This cover closes a mower's electrical enclosure to IP54 and carries its controls, which a person standing behind the machine must reach at once. The enclosure is 752 mm wide. From its front top edge its rim runs level for 68 mm, falls 115 mm over the next 226 mm, then drops vertically. M6 nuts lie 110 and 330 mm to each side of the middle, 16 mm behind the front edge and, in the rear face, 136 mm below the top. Foam 3 mm thick is to be squeezed to 2 mm; spacer rings 2 mm thick round the screws stop it there. It takes a stop button and a key switch for 22 mm holes, an hour meter of 45 × 22 mm, a rocker switch of 19 × 12.7 mm and two 2.4 GHz antennas with M12 studs. The button may be struck with 200 N. Rain and sun; 300 a year.

The rim's shape gives the lid two bends and no corners to weld: a level strip, a 27 degree slope and a short rear skirt. I fold it from 2 mm DC01, 752 mm wide, so it covers the enclosure's full width. Rain runs off the slope.

The controls sit in one row on that slope, facing the person behind, with the stop button in the middle. The row lies 180 mm down from the upper bend, nearer to the lower one, which stiffens it. A 200 N blow there gives about 10.5 N m between the bends. A strip 150 mm wide, less the 22.4 mm hole, then sees 123 MPa.

The antennas go on top of the level strip, outside the steel, 258 mm apart, about two wavelengths. Eight 7 mm screw holes allow for folding error. All openings are laser-cut in the flat; powder coat finishes it.

The model, in FreeCAD:

```python
"""Box lid, placed as on the machine: x from its middle to the left, y to the rear, z up.

The enclosure's front top edge lies at y = 402, z = 658.
"""

import FreeCAD as App
import Part
from FreeCAD import Vector
from math import atan2, degrees

BOX_T, BOX_HALF, BOX_FRONT, BOX_REAR, BOX_TOP, BOX_RIDGE, BOX_EAVE = 2, 374, 402, 696, 658, 470, 543
SEAL = 2
LID_TOP, LID_REAR = BOX_TOP + SEAL + BOX_T, BOX_REAR + SEAL + BOX_T
LID_SCREW_XS, LID_SCREW_Y, LID_SCREW_Z = (-330, -110, 110, 330), 418, 522
LID_SLOPE = degrees(atan2(BOX_TOP - BOX_EAVE, BOX_REAR - BOX_RIDGE))
PANEL_DOWN, STOP_X, KEY_X, METER_X, ROCKER_X = 180, 0, -220, 130, -130
ANTENNA_XS, ANTENNA_Y = (0, 258), 447


def beside(line, gap):
    """The open polyline that runs gap to the left of another."""
    ways = [Vector(b[0] - a[0], b[1] - a[1], 0).normalize() for a, b in zip(line, line[1:])]
    lefts = [Vector(-w.y, w.x, 0) for w in ways]
    shifts = [(a + b) * (gap / (1 + a.dot(b))) for a, b in zip([lefts[0], *lefts], [*lefts, lefts[-1]])]
    return [(p[0] + s.x, p[1] + s.y) for p, s in zip(line, shifts)]


def folded(line, t, radius, half_width):
    """A bent sheet, t thick to the left of line, which bends to the right; radius is the inside radius."""
    near, far = line, beside(line, t)
    points = [Vector(-half_width, y, z) for y, z in near + far[::-1]]
    section = Part.Face(Part.makePolygon(points + points[:1]))
    sheet = section.extrude(Vector(2 * half_width, 0, 0))
    for side, r in ((near, radius), (far, radius + t)):
        corners = [Vector(0, y, z) for y, z in side[1:-1]]
        bends = [e for e in sheet.Edges if any(e.CenterOfMass.distanceToPoint(c) < 0.01 for c in corners)]
        sheet = sheet.makeFillet(r, bends)
    return sheet


BOX_LINE = [(BOX_FRONT, BOX_TOP), (BOX_RIDGE, BOX_TOP), (BOX_REAR, BOX_EAVE), (BOX_REAR, LID_SCREW_Z - 16)]
LID_LINE = beside(BOX_LINE, SEAL)


def on_panel(x):
    """A place on the outside of the lid's slope; y points up the slope."""
    turn = App.Rotation(Vector(0, 0, 1), 180) * App.Rotation(Vector(1, 0, 0), LID_SLOPE)
    slope = App.Placement(Vector(x, *LID_LINE[1]), turn)
    return slope * App.Placement(Vector(0, -PANEL_DOWN, BOX_T), App.Rotation())


lid = folded(LID_LINE, BOX_T, BOX_T, BOX_HALF + BOX_T)

holes = []
for x in LID_SCREW_XS:
    holes.append(Part.makeCylinder(7 / 2, LID_TOP - BOX_TOP, Vector(x, LID_SCREW_Y, BOX_TOP)))
for x in ANTENNA_XS:
    holes.append(Part.makeCylinder(12.4 / 2, LID_TOP - BOX_TOP, Vector(x, ANTENNA_Y, BOX_TOP)))
for x in LID_SCREW_XS:
    holes.append(Part.makeCylinder(7 / 2, LID_REAR - BOX_REAR, Vector(x, BOX_REAR, LID_SCREW_Z), Vector(0, 1, 0)))
for x in (STOP_X, KEY_X):
    hole = Part.makeCylinder(11.2, 3 * BOX_T, Vector(0, 0, -1.5 * BOX_T))  # IEC 60947 22 mm panel holes
    holes.append(hole.transformed(on_panel(x).toMatrix()))
for x, (width, height) in ((METER_X, (45.2, 22.4)), (ROCKER_X, (19.2, 12.9))):
    hole = Part.makeBox(width, height, 3 * BOX_T, Vector(-width / 2, -height / 2, -1.5 * BOX_T))
    holes.append(hole.transformed(on_panel(x).toMatrix()))

result = lid.cut(holes)
Part.show(result)
```
